The front axle of a tow tractor rocks 4 degrees each way on one fore-and-aft pin, and this part joins the axle beam to that pin. The pin is 25 mm in diameter and lies 30 mm above the beam's flat steel top. It is held in two frame plates whose inner faces are 68 mm apart and whose lower ends come within 2 mm of the beam. Two flanged bronze bushes run on it, each 32 mm outside and 25 mm long including a 3.5 mm flange, and they must be greased from the side. If one front wheel meets a kerb at full drive, 4400 N acts 420 mm off centre and twists the joint by 1850 N m about the vertical. Road spray reaches it. The yearly need is 100.

A kerb strike loads the two bushes as a couple, so they should sit as far apart as the frame plates allow. The block is 60 mm long along the pin. With both flanges that makes 67 mm, and 0.5 mm of play remains at each end.

The bushes' seats lie 38.5 mm apart at their centres, so each takes 1850 / 0.0385 = 48 kN. Over 32 × 21.5 mm that is 70 MPa, well within S355.

The block is a sawn length of bright-drawn 60 mm square bar with a 32 mm bore in its middle. That puts the pin 30 mm above the beam without machining the bar's faces. Hot-rolled bar can be about 1 mm over size, which would take up all the end play. It is 120 mm wide across the tractor, which gives the weld to the beam a long foot against the twist.

A plain fillet has no room along the block's 120 mm sides. The frame plates stand only 4 mm from them, and a 5 mm fillet would meet the plates before the axle has rocked its 4 degrees. So the two lower long edges have an 8 mm bevel, which is welded full and flush with the sides. The centres of these two welds lie 52 mm apart, so they alone take 1850 / 0.052 = 36 kN each, or 37 MPa over 120 × 8 mm. The ends have room for plain fillets. The bevel welds come within 6 mm of the bore and would pull it out of round, so it is bored to its final size after welding.

Between the bushes 17 mm of bore stays free as a grease space. A 5 mm drilling reaches it from one end, with an M6 thread for the nipple.

CAD program (build123d, mm):

```python
"""Pivot block. The origin is on the pin's axis, midway between the frame plates and 30 above the beam's top; z is up."""

from build123d import *

SKIN = 2
BLOCK, GREASE_WAY = (120, 60, 60), 5
WELD_BEVEL = 8  # welded full and flush: a fillet would meet the frame plates
BUSH_D = 32
RIGHT = (-1, 0, 0)
AFT = (0, 1, 0)


def at(point, way):
    return Plane(point, z_dir=way).location


def drill(places, d, reach=2 * SKIN):
    """Plain holes that run `reach` to both sides of each place."""
    with Locations(*places):
        Cylinder(d / 2, 2 * reach, mode=Mode.SUBTRACT)


NIPPLE_AT = at((-BLOCK[0] / 2, 0, 0), RIGHT)

with BuildPart() as block:
    Box(*BLOCK)
    chamfer(block.edges().filter_by(Axis.X).group_by(Axis.Z)[0], WELD_BEVEL)
    drill([at((0, 0, 0), AFT)], BUSH_D, BLOCK[1])  # to this size after welding
    chamfer(block.edges().filter_by(GeomType.CIRCLE), 0.5)
    drill([NIPPLE_AT], GREASE_WAY, BLOCK[0] / 2)
    drill([NIPPLE_AT], 6, 8)

result = block.part
```
